A drone's batteries sit under a lid that crews take off by hand, several times a day. Datum: aircraft centre, z up from the joint with the lower body; y aft.

- It fills the gap between two fixed cowls, at y = ±115, flush with both. The front one is 195 wide and 102 high there, the rear one 195 wide and 75 high.
- The lower body's rim is 216 wide at y = 0. A rain lip stands 4 mm up behind the rim.
- Underneath: batteries to z = 55, their lifting loops to z = 73, and leads to z = 77 near y = 77.
- The frame's upper plate, from z = 20 to 21.5, reaches out to x = ±97 beside the latches.
- Each cowl has a lap that reaches 7 mm under the lid, 2.7 mm below the outer surface. Foam seals on these laps push it up with about 30 N in all.
- A latch at each side hooks over a pin: a shoulder screw with M4 thread, at y = 0, z = 10, its shoulder seated at x = ±108.5.
- It lifts straight up, with nothing to catch. Rain and sun. 80 a year.

The lid carries only the seals' push, 15 N at each latch, so a light shell is enough: PA12, 1.3 mm thick, printed from powder and painted. The arch stiffens it, and no ribs are needed.

Its outside is a smooth surface drawn through both cowls' edges and out to the rim's 216 mm, so it is flush all round. It ends 0.25 mm short of each joint line, which leaves an even 0.5 mm gap to its neighbours. Front and rear differ in height, so it can't go on backwards.

The latch pins are the only local load. At each side a boss 10 mm across and 8.5 mm long stands inward from x = 108.5, with a 5 mm bore for a heat-set M4 insert, as the pin is too heavily used for a thread in nylon. The boss stands about 1 mm proud, and the insert, set flush with its face, gives the pin's 5 mm shoulder a flat seat. The bosses end at x = ±100, and pass the frame's plate by 3 mm. Nothing else reaches inward, so the hatch lifts clear of leads and lip.

The model, in CadQuery:

```python
"""Hatch."""

import math
import cadquery as cq

CANOPY = [(-240, 78, 90, 3), (-180, 85, 96, 3), (-150, 91, 100, 2.9), (-100, 100, 102, 2.6), (-50, 107, 100, 2.3), (0, 108, 95, 2.15),
          (50, 107, 89, 2.2), (100, 100, 79, 2.4), (150, 91, 66, 2.9), (180, 85, 58, 3.2), (240, 78, 50, 3.2)]
SHELL_TIP = 35
SHELL_WALL = 1.3
SEAM_Y = 115
SEAM_GAP = 0.5
LATCH_X = 109
LATCH_Z = -7
LATCH_PAD = 9
LATCH_SPRING = 0.5
LATCH_REACH = 17
LATCH_SEAT = LATCH_X - LATCH_SPRING


def half_outline(y, half, high, power, count=400):
    """Points across the shell at y, from one rim over the crown to the other."""
    points = []
    for k in range(count + 1):
        t = math.radians(k * 180 / count)
        x = half * math.copysign(abs(math.cos(t)) ** (2 / power), math.cos(t))
        z = high * abs(math.sin(t)) ** (2 / power) if 0 < k < count else 0
        points.append(cq.Vector(x, y, z))
    return points


def evenly(fine, count):
    run = [0]
    for a, b in zip(fine, fine[1:]):
        run.append(run[-1] + (b - a).Length)
    step = run[-1] / count
    points, i = [fine[0]], 0
    for k in range(1, count):
        s = run[-1] * k / count
        while run[i + 1] <= s:
            i += 1
        points.append(fine[i] + (fine[i + 1] - fine[i]) * ((s - run[i]) / (run[i + 1] - run[i])))
    return [*points, fine[-1]], step


def cross_section(row, past):
    y, half, high, power = row
    points, step = evenly(half_outline(y, half, high + past, power), 14)
    points = [p - cq.Vector(0, 0, past) for p in points]
    crown = cq.Edge.makeSpline(points, tangents=[cq.Vector(0, 0, step), cq.Vector(0, 0, -step)], parameters=list(range(15)), scale=False)
    return cq.Wire.assembleEdges([crown, cq.Edge.makeLine(points[-1], points[0])])


def smooth(rows, count=44):
    """Rows at even steps, on curves that pass through the given ones and never overshoot them."""
    steps = [math.hypot(b[0] - a[0], max(abs(b[1] - a[1]), abs(b[2] - a[2]))) for a, b in zip(rows, rows[1:])]
    rates = [[(v - u) / h for u, v in zip(a, b)] for a, b, h in zip(rows, rows[1:], steps)]
    slopes = [rates[0], *([2 * p * q / (p + q) if p * q > 0 else 0 for p, q in zip(a, b)] for a, b in zip(rates, rates[1:])), rates[-1]]
    out = []
    for i in range(count):
        s, k = i * sum(steps) / (count - 1), 0
        while k < len(steps) - 1 and s > steps[k]:
            s, k = s - steps[k], k + 1
        t, h = s / steps[k], steps[k]
        out.append([(1 + 2 * t) * (1 - t) ** 2 * a + t * (1 - t) ** 2 * h * p + t * t * (3 - 2 * t) * b + t * t * (t - 1) * h * q
                    for a, b, p, q in zip(rows[k], rows[k + 1], slopes[k], slopes[k + 1])])
    return out


def shell_rows(inset):
    rows = [(y, half - inset, high - inset, power) for y, half, high, power in CANOPY]

    def dome(row, way):
        y, half, high, power = row
        return [(y + way * (SHELL_TIP - (SHELL_TIP - inset) * math.sqrt(1 - f * f)), half * f, high * f, power)
                for f in (0.12, 0.2, 0.3, 0.4, 0.5, 0.6, 0.7, 0.8, 0.87, 0.93, 0.97, 0.99, 1)]

    return smooth(dome(rows[0], 1) + rows[1:-1] + dome(rows[-1], -1)[::-1])


def shell_body(inset=0.0):
    """Canopy, smaller by inset. An inner body reaches a little past z = 0."""
    return cq.Workplane(obj=cq.Solid.makeLoft([cross_section(row, 0.2 * inset) for row in shell_rows(inset)]))


seam, pin = SEAM_Y - SEAM_GAP / 2, [(0, LATCH_Z + LATCH_REACH)]

hatch = (
    shell_body()
    .intersect(cq.Workplane().box(300, 2 * seam, 300))
    .cut(shell_body(SHELL_WALL))
    .cut(cq.Workplane(origin=(0, 0, -5)).box(300, 260, 5 + SEAM_GAP / 2, centered=(True, True, False)))
)
for way in (-1, 1):
    hatch = hatch.union(
        cq.Workplane("YZ", origin=(way * (LATCH_X - LATCH_PAD), 0, 0))
        .pushPoints(pin)
        .circle(10 / 2)
        .extrude(way * (LATCH_PAD - LATCH_SPRING))
    )

# heat-set inserts M4
hatch = hatch.cut(cq.Workplane("YZ", origin=(-LATCH_X, 0, 0)).pushPoints(pin).circle(5 / 2).extrude(2 * LATCH_X))

result = hatch
```
